This sleeve locks an MPO plug in its port by closing over the port's two hooks, and frees them when drawn back 2.4 mm. With x rearwards from the ferrule face, the hooks lie on a neck between x = 9 and 12, and a 50 N cable pull presses each outwards with 25 N. The port's mouth admits 12.4 x 7.7 mm.

The sleeve slides on a housing of 9.54 x 4.95 mm, whose key, 2.45 mm wide and 3.1 mm above the axis, ends at x = 10.5. Round 1.4 mm channels at y = ±4.96 mm begin at x = 13 and serve as front stops. Springs of 1.25 mm diameter in them push forward from x = 14. A flange at x = 24.5 is the rear stop. A collar with a 12.4 x 7.0 mm bore, starting at x = 15.8, pulls the sleeve with up to 30 N at x = 20.6. Its colour must show OM3 fibre. Quantity: 400,000 a year.

Stiffness at the mouth matters most, because the hooks try to spread it. I use PBT with 30 % glass, coloured aqua, and spend the port's opening on wall: the front band is 12.35 x 7.6 mm outside and about 10.9 mm wide inside. A chamfer leads the mouth over the hooks.

Behind the band a waist of 12.2 x 6.8 mm gives the collar 0.1 mm of play a side. A rim at x = 20.6, 7.65 mm high, stands 0.33 mm past the collar's bore above and below, so 30 N presses on it with about 5 MPa on average. The sleeve ends at x = 22.1, which sets the 2.4 mm stroke.

Two round lugs, 1 mm long, reach into the housing's channels. Their fronts meet the stops and their backs carry the springs. Keyways 4.4 mm wide, above and below, clear the key. The mould's halves open sideways for the waist, and two cores meet at the lugs.

CAD program (CadQuery, mm):

```python
"""Latch sleeve."""

import math
import cadquery as cq

DRAFT = math.tan(math.radians(0.6))
PLAY = 0.1  # a side, between pieces that slide
STROKE = 2.4  # of the latch sleeve
FLANGE_X = 24.5  # front of the flange that stops the sleeve at the rear
NOSE_W, NOSE_H = 9.54, 4.95
KEY_TOP = 3.1
KEY_END = 10.5
NECK_W = 8.52  # within the standard's 8.44 +-0.1, with the thickest wall beside the ferrule
STOP_X = 13
CHANNEL_D = 1.4
REAR_BEVEL = 0.25
SLEEVE_X, BAND_END, WAIST_X, RIM_X, SLEEVE_END = 9.6, 12.7, 13.7, 20.6, FLANGE_X - STROKE
BAND, WAIST, RIM = (12.35, 7.6, 9.8), (12.2, 6.8, 10.2), (10, 7.65, 9.4)
SLEEVE_MOUTH = (10.9, NOSE_H + 2 * PLAY, 9.6)
KEYWAY_W, RECESS_W, RECESS_H = 4.4, 9.3, 7
SLOPE_END, SLOPE_W = 14.7, 8.2
DIMPLE_X, DIMPLE_D, DIMPLE_DEPTH, SCORE_XS, SCORE_DEPTH = 11.5, 1.8, 0.2, (13.9, 15.5), 0.06
LUG_END = 14
SPRING_YS = [side * (NECK_W + CHANNEL_D) / 2 for side in (-1, 1)]


def barrel(size, grow=0, crown=0):
    """A section with flats above and below, and arched sides. A crown drafts the flats from their middle."""
    w, h, flat = (s / 2 + grow for s in size)
    edge = h - crown * flat
    section = cq.Workplane("YZ").moveTo(-flat, edge)
    if crown:
        section = section.lineTo(0, h)
    section = section.lineTo(flat, edge).threePointArc((w, 0), (flat, -edge))
    if crown:
        section = section.lineTo(0, -h)
    return section.lineTo(-flat, -edge).threePointArc((-w, 0), (-flat, edge)).close().val()


def disc(d):
    return cq.Workplane("YZ").circle(d / 2).val()


def block(x0, x1, width, height):
    return cq.Workplane("XY").box(x1 - x0, width, height, centered=(False, True, True)).translate((x0, 0, 0))


def prism(x0, x1, section):
    """A section extruded from x0 to x1."""
    return cq.Workplane("YZ").add(section).toPending().extrude(x1 - x0).translate((x0, 0, 0))


def taper(*sections):
    """A straight loft through (x, section) pairs."""
    wires = [s.translate(cq.Vector(x, 0, 0)) for x, s in sections]
    return cq.Workplane(obj=cq.Solid.makeLoft(wires, True))


def drafted_hole(d, x0, x1):
    """A round hole that is d wide at x0 and opens toward x1."""
    return taper((x0, disc(d)), (x1, disc(d + 2 * DRAFT * abs(x1 - x0))))


def nose(w, h, bevel):
    """The housing's section: bevelled corners, and flats drafted from their middle."""
    flat, side = w / 2 - bevel, h / 2 - bevel
    half = [(0, h / 2), (flat, h / 2 - DRAFT * flat), (w / 2, side), (w / 2, -side), (flat, DRAFT * flat - h / 2)]
    corners = half + [(-y, -z) for y, z in half]
    return cq.Wire.makePolygon([cq.Vector(0, y, z) for y, z in corners], close=True)


def sleeve_room():
    """In front, the chamfered mouth that closes over the port's hooks; behind it, a close guide on the housing."""
    lip, mouth = SLEEVE_X + 0.4, barrel(SLEEVE_MOUTH, DRAFT * (STOP_X - SLEEVE_X))
    chamfered = barrel((SLEEVE_MOUTH[0] + 0.3, SLEEVE_MOUTH[1] + 0.1, SLEEVE_MOUTH[2] + 0.3))
    guide = [(x, nose(NOSE_W + 2 * gap, NOSE_H + 2 * gap, REAR_BEVEL)) for x, gap in ((STOP_X, PLAY), (SLEEVE_END, PLAY + DRAFT * (SLEEVE_END - STOP_X)))]
    groove, lug = drafted_hole(CHANNEL_D - PLAY, LUG_END, SLEEVE_END), drafted_hole(CHANNEL_D - 2 * PLAY, STOP_X, LUG_END)
    room = (
        taper((SLEEVE_X, chamfered), (lip, mouth), (STOP_X, barrel(SLEEVE_MOUTH)))
        .union(block(SLEEVE_X, KEY_END + 2 * PLAY, KEYWAY_W, 2 * (KEY_TOP + PLAY)))  # keyways
        .union(block(SLEEVE_X, SLEEVE_X + 0.15, RECESS_W, RECESS_H))  # recess in the front face
        .union(taper(*guide))
    )
    for y in SPRING_YS:
        room = room.union(groove.translate((0, y, 0)))  # closes the spring's channel
        room = room.cut(lug.translate((0, y, 0)))  # meets the stop in front and the spring behind
    return room


band, waist, rim = (barrel(size, crown=DRAFT) for size in (BAND, WAIST, RIM))
high, low = (barrel((SLOPE_W + 1, size[1], SLOPE_W), crown=DRAFT) for size in (BAND, WAIST))
room = sleeve_room()
sleeve = (
    taper((SLEEVE_X, band), (BAND_END, band), (WAIST_X, waist), (SLEEVE_END, waist))
    .union(taper((BAND_END, high), (SLOPE_END, low)))  # the middle of roof and floor falls more gently
    .union(prism(RIM_X, SLEEVE_END, rim))  # rim, by which the collar pulls
)
for x, (w, h, flat) in ((DIMPLE_X, BAND), *((x, WAIST) for x in SCORE_XS)):  # scores round the sides
    core = barrel((w - 2 * SCORE_DEPTH, h, flat - 2 * SCORE_DEPTH))
    sleeve = sleeve.cut(block(x - 0.1, x + 0.1, w + 1, h - 0.3).cut(prism(x - 0.1, x + 0.1, core)))

r = DIMPLE_D / 2
dimple = (  # dimple on the side of fibre 1
    cq.Workplane("XY", origin=(DIMPLE_X, -BAND[0] / 2, 0))
    .polyline([(0, 0), (r, 0), (r - 0.3, DIMPLE_DEPTH / 2), (r - 0.35, DIMPLE_DEPTH), (0, DIMPLE_DEPTH)])
    .close()
    .revolve(360, (0, 0, 0), (0, 1, 0))
)

result = sleeve.cut(dimple).cut(room)
```
